Select and form the transistor that switches the 400 V stage of a 750 W mains supply.

- It loses about 8 W at full load on 100 V mains, an estimate.
- Its back bears on a vertical aluminium heat sink shared with other devices, so the sink must stay isolated from the 400 V.
- The sink has an M3 hole 17.5 mm above the board's top. Neighbouring devices sit 13 mm away, centre to centre.
- It solders into a 1.6 mm board in front of the sink.
- At the board, keep at least 3 mm between the metal of the 400 V lead and the other leads.
- Air moves along the sink; it enters the supply at up to 45 °C.
- 200,000 a year.

A 600 V, 60 milliohm MOSFET leaves margin over the 400 V bus. The fully moulded TO-220 package insulates its own back, so only thermal compound lies between it and the shared sink. At 10.2 mm wide it leaves 2.8 mm to a neighbour on the 13 mm pitch.

The screw hole is 17.5 mm above the board, which puts the foot of the body 4.9 mm up. That height is needed to form the leads.

Left in line at 2.54 mm pitch, the 0.9 mm leads would be only 1.6 mm apart. The middle one, the drain, is cranked 3.8 mm forward. The gap at the board becomes √(2.54² + 3.8²) − 0.9 = 3.7 mm.

The crank lies in the free height, because the leads leave the moulding's underside. Level with the foot, 4.9 to 5.5 mm above the board, it would have to come out of the moulding's front, where there is no lead. The drain runs 2.5 mm straight below the moulding, then the 3.8 mm forward with its middle 1.6 mm above the board, then down into the hole. Both bends have a radius of 0.8 mm at the lead's middle, so the lower one ends 0.8 mm above the board. The leads are drawn round, but the real ones are flat and only about 0.5 mm thick in the bend, which leaves about 0.55 mm inside it, no less than the thickness. From the crank up to the moulding, the leads keep the package's own gap of 1.6 mm, through air. The lead is clamped between the moulding and the first bend, so that bending doesn't crack the package.

The part in FreeCAD (millimetres):

```python
"""Boost switch. TO-220 full pack, its back on y = 0."""

import math

import FreeCAD as App
import Part
from FreeCAD import Vector

PCB = 1.6
LEAD_OUT = 1.2
TO220 = (10.2, 4.7, 15.9)
TO220_TAB = 2.6
SINK_LIFT = 1.5
FIN = 1.2
FIN_PITCH = 4.4
DEVICE_Z = SINK_LIFT + FIN / 2 + 3.5 * FIN_PITCH  # screws, midway between two fins
PITCH = 2.54
MOSFET_LEADS = [(-PITCH, -2.6, 0.9), (0, -6.4, 0.9), (PITCH, -2.6, 0.9)]
CRANK_Z, CRANK_R = 1.6, 0.8  # middle of the drain's crank above the board, and its bends; 2.5 stays straight below the moulding


def wires(leads, top):
    """Round leads, from under the main board up to a height above it."""
    return [
        Part.makeCylinder(d / 2, top + PCB + LEAD_OUT, Vector(x, y, -PCB - LEAD_OUT))
        for x, y, d in leads
    ]


leads = MOSFET_LEADS

foot = DEVICE_Z + 3.3 - TO220[2]
device = Part.makeBox(
    TO220[0], TO220_TAB, TO220[2], Vector(-TO220[0] / 2, -TO220_TAB, foot)
)
parts = [Part.makeBox(TO220[0], TO220[1], 9.2, Vector(-TO220[0] / 2, -TO220[1], foot))]
parts += wires([lead for lead in leads if lead[1] > -TO220[1]], foot + 0.5)
for x, y, d in leads:
    if y < -TO220[1]:  # the drain is cranked forward for creepage, below the moulding
        row = leads[0][1]  # where all three leave the underside
        k = CRANK_R * (1 - math.sqrt(0.5))
        start = Vector(x, y, -PCB - LEAD_OUT)
        a = Vector(x, y, CRANK_Z - CRANK_R)
        ab = Vector(x, y + k, CRANK_Z - k)
        b = Vector(x, y + CRANK_R, CRANK_Z)
        c = Vector(x, row - CRANK_R, CRANK_Z)
        cd = Vector(x, row - k, CRANK_Z + k)
        e = Vector(x, row, CRANK_Z + CRANK_R)
        end = Vector(x, row, foot + 0.5)
        path = Part.Wire(
            [
                Part.LineSegment(start, a).toShape(),
                Part.Arc(a, ab, b).toShape(),
                Part.LineSegment(b, c).toShape(),
                Part.Arc(c, cd, e).toShape(),
                Part.LineSegment(e, end).toShape(),
            ]
        )
        profile = Part.Wire([Part.Circle(start, Vector(0, 0, 1), d / 2).toShape()])
        parts.append(path.makePipeShell([profile], True, False))
device = device.multiFuse(parts)
device = device.cut(
    Part.makeCylinder(1.6, TO220[1], Vector(0, 0, DEVICE_Z), Vector(0, -1, 0))
)

result = device.removeSplitter()
Part.show(result)
```
